The idle end of a stage's drive screw needs a bearing support that also serves as the end stop. Datum: screw axis, at the stop face; x runs toward the motor. Sizes in mm.
- Bearing: 8 outside, 3 wide, centred at x -4, free to slide endwise.
- Base: channel floor 9.5 below the axis, walls at y ±14. It has M3 threads at x -3.5, y ±10.5, only 4.2 deep, and holes for 3 mm pins at x -12, y ±9.5.
- Guide blocks pass overhead on both sides, inner faces at y ±10, undersides 3 above the axis. The carriage passes 9.5 above the axis, and the folds of its bellows hang down to 7.3 above it.
- A stop ring round the screw, up to 14 across, pushes on the face toward -x with up to 2.8 kN.
- 400 a year.

The push acts 9.5 mm above the floor and tries to tip the part over its back edge. At 16 mm long, that edge lies 12.5 mm behind the screws, so they must hold 2,800 x 9.5 / 12.5 = 2.1 kN together. Two M3 at 1 N m give about 3.3 kN. More torque would risk the short threads. Two pressed 3 mm dowels take the thrust itself.

The foot is 27 mm wide, 0.5 clear of each wall. Above it the body narrows to 14.4 mm, which passes between the guide blocks, leaves room for the screw heads and still backs all of the stop ring but its top 0.7 mm.

The 8 mm bore runs straight through, so it can be reamed in one pass and the bearing can float as the screw warms. I mill it from 6061-T6 with foot, stop face and bore cut together, since the bore's height above the foot sets the screw's alignment, and a square face lets the stop ring land evenly.

The model, in build123d:

```python
"""Tail support. The outer ring of the tail bearing floats in its bore; its long heel keeps the idle end stop from tipping it."""

from build123d import *

AXIS_Z = 13.7
CLEAR = {2: 2.4, 2.5: 3.1, 3: 3.4, 4: 4.5}
LEAD_IN, EDGE_BREAK = 0.4, 0.3
RAIL_TOP = 20
FLOOR_T = 4.2
DOWEL_PRESS_D = 2.98
TAIL_L, TAIL_W, TAIL_FOOT_W, TAIL_FOOT_H = 16, 14.4, 27, 6.4  # the foot is clear of the channel's walls
TAIL_SCREW_X, TAIL_SCREW_Y, TAIL_DOWEL_X, TAIL_DOWEL_Y = -3.5, 10.5, -12, 9.5  # two dowels place it and take the thrust
TAIL_D = 8
SIDES = (-1, 1)
TAIL_SCREW_POINTS = [(TAIL_SCREW_X, s * TAIL_SCREW_Y) for s in SIDES]
TAIL_DOWEL_POINTS = [(TAIL_DOWEL_X, s * TAIL_DOWEL_Y) for s in SIDES]
DOWN = (Align.CENTER, Align.CENTER, Align.MAX)


def on(point, normal):
    """A place on a face, its z pointing out of the metal."""
    return Plane(origin=point, z_dir=normal).location


def hole(d, depth, lead_in=0.0):
    """A flat-bottomed or through hole at the current locations."""
    Cylinder(d / 2, depth, align=DOWN, mode=Mode.SUBTRACT)
    if lead_in:
        Cone(d / 2 - lead_in, d / 2 + lead_in, 2 * lead_in, align=DOWN, mode=Mode.SUBTRACT)


foot = FLOOR_T - AXIS_Z
with BuildPart() as support:
    with BuildSketch(Plane.YZ):
        with Locations((0, foot)):
            Rectangle(TAIL_FOOT_W, TAIL_FOOT_H, align=(Align.CENTER, Align.MIN))
            Rectangle(TAIL_W, RAIL_TOP - FLOOR_T, align=(Align.CENTER, Align.MIN))
    extrude(amount=-TAIL_L)
    chamfer(support.edges().filter_by(Axis.X).group_by(Axis.Z)[0], LEAD_IN)
    with Locations(on((0, 0, 0), (1, 0, 0)), on((-TAIL_L, 0, 0), (-1, 0, 0))):
        hole(TAIL_D, TAIL_L, EDGE_BREAK)
    with Locations([on((x, y, foot), (0, 0, -1)) for x, y in TAIL_SCREW_POINTS]):
        hole(CLEAR[3], TAIL_FOOT_H)
    with Locations([on((x, y, foot), (0, 0, -1)) for x, y in TAIL_DOWEL_POINTS]):
        hole(DOWEL_PRESS_D, TAIL_FOOT_H, LEAD_IN)

result = support.part
```
